An electrical cabinet of up to 170 kg stands behind the tub of a mobile feed mixer, on two upright plates welded to the chassis. Needed is the seat between them, 30 a year. Measure from the middle of the cabinet's back edge, in mm. The uprights are 6.35 thick, their outer faces are 180 apart, and their level top edges run from 170 ahead of the datum to 230 behind it. The cabinet's floor has M8 threads 40 and 200 behind the datum, 50 to each side, reached from below. A guard carrying the rear bumper must find a firm edge 240 behind the datum. The place is wet and gets hosed down.

A flat plate does this: S235, 6.35 thick, laser cut and painted after welding. It is 420 x 196, so it stands 8 past the uprights at the sides and 10 at both ends, which leaves a ledge for the fillet weld all round. The rear ledge ends exactly at 240, where the bumper's guard bears on it.

Four 9 holes take the cabinet's M8 bolts. They lie 34 inside the uprights, so the plate hardly bends and a spanner still fits between the uprights from below. The corners are rounded by 8.

The part in build123d (millimetres):

```python
"""Stand top. About the middle of the cabinet's back."""

from build123d import *

T6 = 6.35
CLEAR = {3: 3.4, 4: 4.5, 5: 5.5, 6: 6.6, 8: 9, 10: 11, 12: 13.5, 14: 15.5, 16: 17.5, 20: 22}  # ISO 273 clearance holes
CABINET_X = -1840
CABINET_D = 250
STAND_HALF, STAND_FRONT, STAND_BOLTS = 90, -1660, [(x, z) for x in (-50, 50) for z in (40, 200)]


def span(u0, u1, v0, v1, mode=Mode.ADD):
    """A rectangle in the open sketch, by its edges."""
    with Locations(((u0 + u1) / 2, (v0 + v1) / 2)):
        Rectangle(abs(u1 - u0), abs(v1 - v0), mode=mode)


def pierce(d, *points):
    """Round holes in the open sketch."""
    with Locations(*points):
        Circle(d / 2, mode=Mode.SUBTRACT)


with BuildPart() as top:
    with BuildSketch() as plate:
        span(10 - CABINET_D, STAND_FRONT - CABINET_X, -STAND_HALF - 8, STAND_HALF + 8)
        fillet(plate.vertices(), 8)
        pierce(CLEAR[8], *[(-z, x) for x, z in STAND_BOLTS])
    extrude(amount=-T6)

result = top.part
```
